This part ties a small racing quadcopter together: it carries four motors whose axes stand at x = ±45, y = ±53.6 mm from the craft's middle (x toward the tail), each held by four M2 screws on a 9 or 12 mm circle, with a 4 mm clip on a shaft that reaches 1.4 mm below the motor's seat. 2 mm screws also pass at 18.03 mm from the middle on both axes (controller), at (±8, ±8) (a smaller controller in its stead), at (-19, ±8) and (41, ±7) (posts), and at (-32, ±9.2) (camera housing, whose nose ends at x = -44.6); a USB plug comes up through the middle, and a transmitter at x = 31.5 sheds 1 W into the part. A cable tie 2.4 mm wide passes through the part at x = 31, close to both sides of the 13 mm wide transmitter, and presses it down; another, round the part's tail at x = 50.2, holds the battery lead. With the body held, any one motor must take 50 N downward; 200 are needed a year.

The 50 N on one motor decides the section. Arms 12.5 mm wide in 2 mm sheet reach their narrow section about 43 mm from the motor's axis, so stress is 50 × 43 / 8.3 = 260 MPa. 7075-T6 yields near 500 MPa and spreads the transmitter's heat.

One flat profile, drilled and routed from sheet, needs no bending and no joints. The arm roots have 4 mm radii on the spine side. Radial slots in the motor pads take both screw circles, and a 4.6 mm hole under each shaft clears the clip. Small lobes at the sides carry the two outer controller screws.

The nose ends at x = -44.6, flush with the camera housing, so that metal takes a head-on blow. A 12 × 8 mm window in the middle lets the USB plug through.

The part in build123d (millimetres):

```python
"""Frame plate."""

import math
from build123d import *

M2_CLEAR = 2.2
FRONT_POST, REAR_POST = (-19, 8), (41, 7)
POSTS = [(x, side * y) for x, y in (FRONT_POST, REAR_POST) for side in (1, -1)]
PLATE_T = 2
MOTOR_REACH, ARM_ANGLE, ARM_W = 70, 50, 12.5
ARMS = {"rear right": ARM_ANGLE, "front right": 180 - ARM_ANGLE, "front left": 180 + ARM_ANGLE, "rear left": -ARM_ANGLE}
PAD_START, PAD_SHOULDER = (56.5, 12), (69, 12.4, 4)  # along the arm, (half width,) radius
PAD_TIP = (79, 5.5, 3)
NOSE_END, NOSE_HALF = -44.6, 11.2
NOSE, NOSE_CHEEK = (NOSE_END, 9.2, 1.5), (-34, NOSE_HALF, 15)  # flush with the pod, so that the plate takes a head-on blow
TAIL_HALF, TAIL_END, TONGUE_HALF, TONGUE_END = 9.8, 44.5, 6, 55
LOBE_HALF, LOBE_END, ROOT_R = 2.8, 20.8, 4
MOTOR_PCD, MOTOR_PCD_WIDE, CLIP_RELIEF = 9, 12, 4.6  # 9 mm and 12 mm motor patterns
SMALL_STACK = 16  # 16 x 16 stack pattern
USB_WINDOW, NOSE_WINDOW, NOSE_WINDOW_X, WINDOW_R = (12, 8), (13, 9), -32, 2
TIE_SLOT, TIE_SLOT_Y = (4.6, 2.2), 7.4
POD_SCREWS = [(-32, side * 9.2) for side in (1, -1)]
STACK = 25.5
STACK_R = STACK / math.sqrt(2)
STACK_SCREWS = [(STACK_R, 0), (0, STACK_R), (-STACK_R, 0), (0, -STACK_R)]
CAP_TIE_X = 31


def polar(r, angle):
    return r * math.cos(math.radians(angle)), r * math.sin(math.radians(angle))


def turned(x, y, angle):
    """The point (x, y), turned about the origin."""
    c, s = polar(1, angle)
    return x * c - y * s, x * s + y * c


def mirrored(half):
    """A whole outline from the corners (x, y, radius) on one side of the x axis."""
    return half + [(x, -y, r) for x, y, r in reversed(half) if y]


def outline(corners):
    """A sketch through corners (x, y, radius), drawn anticlockwise."""
    if sum(a[0] * b[1] - a[1] * b[0] for a, b in zip(corners, corners[1:] + corners[:1])) < 0:
        corners = corners[::-1]
    points, bends = [Vector(x, y) for x, y, _ in corners], []
    for before, point, after, (*_, r) in zip(points[-1:] + points, points, points[1:] + points[:1], corners):
        back, on = (before - point).normalized(), (after - point).normalized()
        reach = r / math.tan(math.radians(back.get_angle(on) / 2))
        bends.append((point + back * reach, point + on * reach, -back, r))
    with BuildSketch() as shape:
        with BuildLine():
            for (start, end, way, r), following in zip(bends, bends[1:] + bends[:1]):
                if r:
                    TangentArc(start, end, tangent=way)
                Line(end, following[0])
        make_face()
    return shape.sketch


def arm_corners(angle, lead_y, trail_x):
    """One arm's edge: from the spine's side at lead_y, round the motor pad, to the side lobe's flank at trail_x."""
    c, s = polar(1, angle)
    half = ARM_W / 2
    pad = [(PAD_START[0], half, PAD_START[1]), PAD_SHOULDER, PAD_TIP]
    corners = [((lead_y + half * c) / s, -half, ROOT_R), *[(x, -y, r) for x, y, r in pad], *reversed(pad), ((trail_x + half * s) / c, half, ROOT_R / 2)]
    return [(*turned(x, y, angle), r) for x, y, r in corners]


rear = [(TONGUE_END, TONGUE_HALF, 1.5), (TAIL_END, TONGUE_HALF, 1.2), (TAIL_END, TAIL_HALF, 2.4), *arm_corners(ARM_ANGLE, TAIL_HALF, LOBE_HALF)]
lobe = [(LOBE_HALF, LOBE_END, 2.5), (-LOBE_HALF, LOBE_END, 2.5)]
front = [(-x, y, r) for x, y, r in reversed(arm_corners(ARM_ANGLE, NOSE_HALF, LOBE_HALF))]
with BuildPart() as plate:
    extrude(outline(mirrored(rear + lobe + front + [NOSE_CHEEK, NOSE])), PLATE_T)
    with BuildSketch():
        with Locations(*STACK_SCREWS, *POSTS, *POD_SCREWS):
            Circle(M2_CLEAR / 2)
        with GridLocations(SMALL_STACK, SMALL_STACK, 2, 2):
            Circle(M2_CLEAR / 2)
        for angle in ARMS.values():
            with Locations(Location(polar(MOTOR_REACH, angle), angle)):
                Circle(CLIP_RELIEF / 2)
                with PolarLocations((MOTOR_PCD + MOTOR_PCD_WIDE) / 4, 4, 45):
                    SlotCenterToCenter((MOTOR_PCD_WIDE - MOTOR_PCD) / 2, M2_CLEAR)
        RectangleRounded(*USB_WINDOW, WINDOW_R)
        with Locations((NOSE_WINDOW_X, 0)):
            RectangleRounded(*NOSE_WINDOW, WINDOW_R)
        with Locations((CAP_TIE_X, 0)), GridLocations(0, 2 * TIE_SLOT_Y, 1, 2):
            SlotOverall(*TIE_SLOT)
    extrude(amount=PLATE_T, mode=Mode.SUBTRACT)

result = plate.part
```
